Where each of the drone's six arms leaves the body, the joint between arm and body mouldings lies open to splash and straw. Cover it.

The arm is an octagonal aluminium tube, 36 mm across flats, with 1.5 mm corner radii. It leaves the body level; the face leans back by 0.6 degrees above the arm's axis and by 3 degrees below it. The canopy's skirt arches over the arm, with its crown 27 mm above the axis and its feet 29 mm to each side. Along the arm there is free room for 29 mm before the first clamp.

The cover is put on over the arm's free end before the hinge is fitted. It must stay against the body through vibration, and it meets pesticide, sun and rinsing water. 18,000 a year.

A soft collar that grips the arm needs no fastener and goes on by hand. EPDM stands sun and water-based spray, and a plain ring is easily compression moulded.

The bore is an octagon of 34.9 mm, 3% smaller than the arm, so the rubber stays stretched and holds by friction. A length of 18 mm gives that grip enough area and stays clear of the clamp.

Outside it is 52 mm across as moulded, and nearly 53 mm once it is stretched over the arm. That covers the joint by at least 5 mm beyond the arm's corners and leaves about 0.6 mm under the canopy's arch. The outer end is bevelled, and 36 grooves, 1.8 mm wide, run along the outside; they are 1.5 mm deep at the flat end and 1 mm where the bevel begins.

The collar's flat end bears on the face at the height of the arm's axis. Above the arm, the face's slight lean leaves 0.2 to 0.3 mm. Below, the face leans away and leaves about 1 mm at the arm's lower flat. So it keeps out splash and straw, but it is not a watertight seal.

The part in CadQuery (millimetres):

```python
"""Root collar. z runs outward along the arm's axis, from the flat end against the body at z = 0."""

import math
import cadquery as cq

STRETCH = 0.97  # a rubber bore against what it grips
ARM_FLATS = 36
COLLAR_D, COLLAR_L, COLLAR_RIBS = 52, 18, 36


def tan(angle):
    return math.tan(math.radians(angle))


def turned(x, y, angle):
    c, s = math.cos(math.radians(angle)), math.sin(math.radians(angle))
    return x * c - y * s, x * s + y * c


def octagon(flats):
    return [turned(flats / 2, flats / 2 * tan(22.5), 45 * k) for k in range(8)]


collar = (
    cq.Workplane("XZ")
    .polyline([(0, 0), (COLLAR_D / 2, 0), (COLLAR_D / 2 - 0.5, COLLAR_L - 3), (COLLAR_D / 2 - 3, COLLAR_L), (0, COLLAR_L)])
    .close()
    .revolve(360, (0, 0, 0), (0, 1, 0))
)

bore = cq.Workplane("XY").polyline(octagon(STRETCH * ARM_FLATS)).close().extrude(COLLAR_L)

grooves = (
    cq.Workplane("XY")
    .polarArray(COLLAR_D / 2, 180 / COLLAR_RIBS, 360, COLLAR_RIBS)
    .rect(3, 1.8)
    .extrude(COLLAR_L)
)

result = collar.cut(bore).cut(grooves)
```
